- Joins a gear lever outside a machine's wall to the shift shaft of the gearbox inside, and gives a latch its three positions.
- Datum: the gearbox's face; distances count outward.
- Shaft: 16 mm, ends at 20 mm, with a 6 mm cross hole at 11 mm that lies level in high.
- Wall: from 52 to 60 mm, with a 36 mm hole.
- Lever: 16 mm bar with an M12 stud 17 mm long. Seen from outside it points to the right, level in high, 30 degrees down in neutral and 60 in low, and must pass outside the latch's bracket, which ends at 110 mm.
- Latch: an 8 mm sprung pin at 90 mm, pointing up at the axis. Its tip reaches to 24 mm from the axis and draws back 7 mm. Its switch may change over only in high and low, where the pin comes fully out.
- Load: 40 N at 194 mm from the axis.
- 40 a year, used in a workshop.

The latch's switch has to tell neutral from the two ranges, and the depth of the holes does that.
- A 60 mm collar carries three 8.5 mm holes, 30 degrees apart. Those for high and low are 9 mm deep, and the pin enters 6 mm. The neutral hole is 3.5 mm deep and holds the pin 2.5 mm back, so it locks the lever without changing the switch over.
- Drawn back, the pin's tip is 31 mm from the axis and clears the collar by 1 mm.
- The rest is 32 mm across, 2 mm clear all round in the wall's hole. The hub goes in from outside.
- The lever's thread is 132 mm from the gearbox, so the 16 mm bar passes 14 mm outside the bracket. A spot face gives its shoulder a flat seat.
- The 16 mm bore is 22 mm deep and cross-drilled for a 6 mm pin.
- It is turned from C45 and blackened.

CAD program (FreeCAD, mm):

```python
"""Gear lever hub.

z counts outward from the hub's inner end, 0.5 mm off the gearbox's face. In high, +X points down at the latch and +Y along the lever.
The constants with a Y in their names count from the gearbox's middle, 225 mm inside its face.
"""

import math

import FreeCAD as App
import Part
from FreeCAD import Vector

CASE_Y = 225
SHIFT = 56
CRANK_R = 56
CRANK_SWING = math.degrees(math.asin(SHIFT / 2 / CRANK_R))
SHIFT_SHAFT_D = 16
SHIFT_PIN_Y = 236
SHIFT_PIN_D = 6
LEVER_HUB_Y0, LEVER_HUB_Y1, LEVER_HUB_BORE_L = CASE_Y + 0.5, 370, 22
INDEX_D, INDEX_W, INDEX_Y, INDEX_HOLE_D, INDEX_DEPTHS = 60, 20, 315, 8.5, (9, 3.5, 9)
LEVER_HUB_D = 32
LEVER_D = 16
LEVER_SEAT = 13
LEVER_SETBACK = 13
LEVER_THREAD_L = 20
OVERCUT = 1


def radial(r, z, angle=0):
    """A point on a round piece and the direction that looks outward from it."""
    outward = App.Rotation(Vector(0, 0, 1), angle).multVec(Vector(1, 0, 0))
    return outward * r + Vector(0, 0, z), outward


PITCH = {3: 0.5, 4: 0.7, 5: 0.8, 6: 1, 8: 1.25, 10: 1.5, 12: 1.75, 16: 2, 20: 2.5}


def drill(shape, place, d, depth):
    """A hole inward from its place; the tool starts a little outside."""
    point, outward = place
    return shape.cut(Part.makeCylinder(d / 2, depth + OVERCUT, point + outward * OVERCUT, outward * -1))


def tap_blind(shape, place, m, depth):
    """A blind thread, its core hole two pitches deeper."""
    core, core_depth = m - PITCH[m], depth + 2 * PITCH[m]
    shape = drill(shape, place, m, depth)
    return drill(shape, place, core, core_depth)


def half_section(*points):
    """A turned shape by its (radius, z) corners."""
    corners = [Vector(r, 0, z) for r, z in points]
    return Part.Face(Part.makePolygon(corners + corners[:1]))


def lever_seat(shape, z):
    """A spot face and an M12 thread for a lever, toward +Y."""
    shape = drill(shape, radial(LEVER_HUB_D / 2, z, 90), LEVER_D + 1, LEVER_HUB_D / 2 - LEVER_SEAT)
    return tap_blind(shape, radial(LEVER_SEAT, z, 90), 12, LEVER_THREAD_L)


def lever_hub_blank():
    collar = INDEX_Y - LEVER_HUB_Y0
    z0, z1, top = collar - INDEX_W / 2, collar + INDEX_W / 2, LEVER_HUB_Y1 - LEVER_HUB_Y0
    r, index_r = LEVER_HUB_D / 2, INDEX_D / 2
    edge, corner = 1.5, 0.5
    profile = half_section(
        (0, 0), (r - edge, 0), (r, edge),
        (r, z0), (index_r - corner, z0), (index_r, z0 + corner),
        (index_r, z1 - corner), (index_r - corner, z1), (r, z1),
        (r, top - edge), (r - edge, top), (0, top))
    blank = profile.revolve(Vector(0, 0, 0), Vector(0, 0, 1), 360)
    blank = blank.cut(Part.makeCylinder(SHIFT_SHAFT_D / 2, LEVER_HUB_BORE_L))
    return blank.cut(Part.makeCone(SHIFT_SHAFT_D / 2 + 1, SHIFT_SHAFT_D / 2, 1))


def index_holes():
    """Place and depth for high, neutral and low."""
    return [(radial(INDEX_D / 2, INDEX_Y - LEVER_HUB_Y0, k * CRANK_SWING), depth) for k, depth in enumerate(INDEX_DEPTHS)]


hub = lever_hub_blank()
hub = drill(hub, radial(LEVER_HUB_D / 2, SHIFT_PIN_Y - LEVER_HUB_Y0, 90), SHIFT_PIN_D, LEVER_HUB_D + OVERCUT)
for place, depth in index_holes():
    hub = drill(hub, place, INDEX_HOLE_D, depth)
hub = lever_seat(hub, LEVER_HUB_Y1 - LEVER_HUB_Y0 - LEVER_SETBACK)

result = hub
Part.show(result)
```
